A drone battery needs a light metal case, made of two equal halves, upper and lower. Design the half.

Inside lie two cell stacks side by side, together 291 mm wide, 254 mm long and 58 mm high, with at least 3 mm of foam above and below to let them swell. A control unit 18 mm deep and 34 mm high sits behind them, against the back plate at mid-height. The case slides between plastic rails that leave an opening 301 mm wide and 69 mm high. From the hull's outer face, where the case begins, it is 294 mm to the socket's face. A flat 2 mm plate closes each end and carries handle, latch and plug.

The full battery weighs about 10 kg and is pulled and carried by its front plate; allow 2 g. Cells are never changed in the case. There are two batteries on an aircraft: 400 halves a year.

Since both halves are the same, one laser-cut blank and one set of bends serves the whole case. 5052 bends well, and 1 mm of it is enough, because the end plates carry handle and latch.

The half is a tray 300 mm wide, 286 mm long and 33.95 mm high. Two of them make 68 mm with a 0.1 mm joint, and pass the rails with 1 mm to spare each way. With a 2 mm back plate the case ends 6 mm before the socket. Inside, 66 mm of height leaves 4 mm for foam above and below the cells.

The sides are bent up first, then a 16 mm flange at each end, which leaves 36 mm between the flanges of the two halves for the control unit. The flanges are 286 mm wide and cut free at the corners, so they don't tear the side bends. Each has four 3.3 mm holes, 9.5 mm from the tray's outside, for rivets through the end plates. The 200 N of a 2 g pull spreads over eight rivets at the front.

The model, in build123d:

```python
"""Pack shell, as the lower half. The origin is the middle of the floor's outside; x runs into the hull, whose outer face lies at x = -143."""

from build123d import *

LOW = (Align.CENTER, Align.CENTER, Align.MIN)
HIGH = (Align.CENTER, Align.CENTER, Align.MAX)
SIDES = (-1, 1)
BOND = 0.1  # glue line


def both(points):
    return [(s * x, y) for s in SIDES for x, y in points]


PACK_W = 300
PACK_H = 68
PACK_L = 286
SHELL_T, SHELL_R, SHELL_FLANGE, FLANGE_Y, FLANGE_RELIEF = 1, 2, 16, 143, 2  # each shell is a tray, with a flange at each end
PACK_RIVET_YS = (-120, -40, 40, 120)
PACK_RIVET_Z = 24.5
PACK_RIVET_HOLE = 3.3


def facing(at, normal):
    return Plane(at, z_dir=normal).location


def holes(places, d, depth):
    """Plain holes that go in along -z of each place."""
    with Locations(*places):
        Cylinder(d / 2, depth, align=HIGH, mode=Mode.SUBTRACT)


def channel(half, height, t, r):
    """Section of a sheet bent into a U that stands on y = 0."""
    with BuildSketch() as sketch:
        for inset, mode in ((0, Mode.ADD), (t, Mode.SUBTRACT)):
            with Locations((0, height + r + t)):
                RectangleRounded(2 * (half - inset), 2 * (height + r + t - inset), r + t - inset, mode=mode)
        with Locations((0, height / 2)):
            Rectangle(2 * half + 2, height, mode=Mode.INTERSECT)
    return sketch.sketch


RELIEF_X = PACK_L / 2 - SHELL_T - SHELL_R - 1  # the end flanges are cut free to here

sides, ends = Plane.YZ * channel(PACK_W / 2, (PACK_H - BOND) / 2, SHELL_T, SHELL_R), Plane.XZ * channel(PACK_L / 2, SHELL_FLANGE, SHELL_T, SHELL_R)
with BuildPart() as shell:
    extrude(sides, PACK_L / 2, both=True)
    with Locations(*both([(RELIEF_X + 5, 0)])):
        Box(10, 2 * (FLANGE_Y + FLANGE_RELIEF), SHELL_T, align=LOW, mode=Mode.SUBTRACT)
    extrude(ends, FLANGE_Y, both=True)
    holes([facing((s * PACK_L / 2, y, PACK_H / 2 - PACK_RIVET_Z), (s, 0, 0)) for s in SIDES for y in PACK_RIVET_YS], PACK_RIVET_HOLE, SHELL_T)

result = shell.part
```
